Design the fixed half of a 50 mm boring head, 3,000 a year, working in coolant and chips. Heights are from its seat on a 50 mm shank flange, whose 1-1/2-18 UNEF nose rises 11 mm. At 38 mm a slide rests on it, with a 60 degree male dovetail 15.46 mm wide at that face, 24 mm at the foot and 8.5 mm deep. The slide travels 16 mm rearward from centre, then must stop; hex keys must take out its play and lock it against a 400 N cut acting 75 mm above the sliding face. An M10 × 0.5 feed screw moves with it, its axis at 22 mm. At centre, its 17 mm dial starts 23 mm in front of the spindle axis, its 17.97 mm collar spans 13 to 7 mm in front, and its thread ends 23 mm behind. An 11 mm wide tongue on the slide hangs to 26 mm height, just ahead of the collar.

Threads, a bored channel and a ground dovetail must all stay in line, so I turn and mill this from 42CrMo4 bar already tempered to 30 HRC and never quench it.

An 18 mm channel guides the collar and clears the tongue. Its floor lies 9 mm behind the axis, where the collar arrives after 16 mm. The feed thread fills the wall behind it, with 13 mm engaged at centre. Only 1.5 mm of web separates the channel from the nose socket.

To take up play without a loose gib, a 1 mm slit, 10.5 mm deep, frees the left dovetail wall. Between the slit and the rounded corner relief stands a root 1.35 mm thick, which bends as a hinge. Three M6 holes, 10 mm apart and 4.5 mm below the sliding face, cross the slit and end in dimples in the lip: two screws for drag, the middle one to lock. The corner reliefs also let the grinding wheel run out, and the dovetail is open at both ends for it.

The part in OpenSCAD (millimetres):

```openscad
// Body.

$fn = 96;

HEAD_D = 50;
HEAD_R = HEAD_D / 2;
CHAMFER = 1.5;
EDGE = 0.5;
RIM = 0.3;  // on the rims that the moving slide lays bare
// round-ended run-out for the wheel in each inside corner of the dovetails
RELIEF_W = 2.5;
RELIEF_L = 6;
RELIEF_ANGLE = 18;
NOSE_D = 38.1;
NOSE_RELIEF_W = 2.5;
BODY_H = 38;
// takes the nose
SOCKET_L = 11.5;
SOCKET_RELIEF_D = 38.5;
// dovetail, its width at the sliding face
WAY_W = 15.5;
WAY_DEPTH = 9.5;
WAY_ANGLE = 60;
WAY_MOUTH = 17;  // between the blunted lips
CORNER_RELIEF = [12.2, -9];  // centre of the round end, from the middle of the sliding face; as round as the ball mill that reaches it
// the gib lip hinges between slit and relief
SLIT_X = 14.8;
SLIT_W = 1;
SLIT_DEPTH = 10.5;
GIB_D = 6;
GIB_DROP = 4.5;
GIB_YS = [-10, 0, 10];  // drag, lock, drag
// the point sits in a dimple in the lip
GIB_CORE = 5;
GIB_DIMPLE = 2;
GIB_TAP_LEAD = 1.5;  // of a bottoming tap: the thread is full right through the outer wall
FEED_DROP = 16;  // the dial's axis under the sliding face
CHANNEL_D = 18;  // H7: the screw's collar runs in it, and its floor ends the travel
FEED_MOUTH = 11;  // countersink that leads the screw into its thread
// conical recess round the dial, in body and slide
DISH_D = 32;
DISH_ANGLE = 15;
TRAVEL = 16;
DIAL_Y = -23;
DIAL_T = 6;
GROOVE_W = 4;
COLLAR_L = 6;
FEED_D = 10;
FEED_Z = BODY_H - FEED_DROP;
GIB_Z = BODY_H - GIB_DROP;
GIB_SEAT_X = SLIT_X - GIB_DIMPLE;
GIB_TAP_X = SLIT_X + SLIT_W - GIB_TAP_LEAD;
HEAD_L = DIAL_T + GROOVE_W + COLLAR_L;
STOP_Y = DIAL_Y + HEAD_L + TRAVEL;
DISH_DEPTH = DISH_D / 2 * tan(DISH_ANGLE);
relief_z = SOCKET_L - NOSE_RELIEF_W;
eps = 0.01;

// Half the width of the body's dovetail, so far under the sliding face.
function way_x(depth) = WAY_W / 2 + depth / tan(WAY_ANGLE);

function way_depth(x) = (x - WAY_W / 2) * tan(WAY_ANGLE);

module blank() {
    rotate_extrude()
        polygon([
            [NOSE_D / 2 + EDGE, 0], [HEAD_R - CHAMFER, 0], [HEAD_R, CHAMFER],
            [HEAD_R, BODY_H - RIM], [HEAD_R - RIM, BODY_H],
            [0, BODY_H], [0, SOCKET_L], [SOCKET_RELIEF_D / 2, SOCKET_L],
            [SOCKET_RELIEF_D / 2, relief_z], [NOSE_D / 2, relief_z], [NOSE_D / 2, EDGE]
        ]);
}

module half_way() {
    polygon([
        [0, eps], [0, -WAY_DEPTH], [way_x(WAY_DEPTH), -WAY_DEPTH],
        [WAY_MOUTH / 2, -way_depth(WAY_MOUTH / 2)], [WAY_MOUTH / 2, eps]
    ]);
    translate(CORNER_RELIEF)
        rotate(-RELIEF_ANGLE)
            hull()
                for (x = [-RELIEF_L, 0])
                    translate([x, 0])
                        circle(d = RELIEF_W);
}

// dovetail, and the slit that frees the gib lip
module ways() {
    translate([0, 0, BODY_H])
        rotate([90, 0, 0])
            linear_extrude(2 * (HEAD_R + eps), center = true) {
                half_way();
                mirror([1, 0])
                    half_way();
                translate([-SLIT_X - SLIT_W, -SLIT_DEPTH])
                    square([SLIT_W, SLIT_DEPTH + eps]);
            }
}

// dish and channel
module dial_recess() {
    translate([0, -HEAD_R - eps, FEED_Z])
        rotate([-90, 0, 0]) {
            cylinder(h = DISH_DEPTH + eps, r1 = DISH_D / 2 + eps / tan(DISH_ANGLE), r2 = 0);
            cylinder(h = HEAD_R + STOP_Y + eps, d = CHANNEL_D);
        }
}

// feed thread
module feed_hole() {
    translate([0, STOP_Y, FEED_Z])
        rotate([-90, 0, 0])
            rotate_extrude()
                polygon([
                    [0, -eps], [FEED_MOUTH / 2 + eps, -eps],
                    [FEED_D / 2, (FEED_MOUTH - FEED_D) / 2],
                    [FEED_D / 2, HEAD_R], [0, HEAD_R]
                ]);
}

module gib_hole() {
    rotate([0, 90, 0]) {
        cylinder(h = HEAD_R - GIB_SEAT_X + eps, d = GIB_CORE);
        cylinder(h = HEAD_R - GIB_TAP_X + eps, d = GIB_D);
    }
}

difference() {
    blank();
    ways();
    dial_recess();
    feed_hole();
    for (y = GIB_YS)
        translate([-HEAD_R - eps, y, GIB_Z])
            gib_hole();
}
```
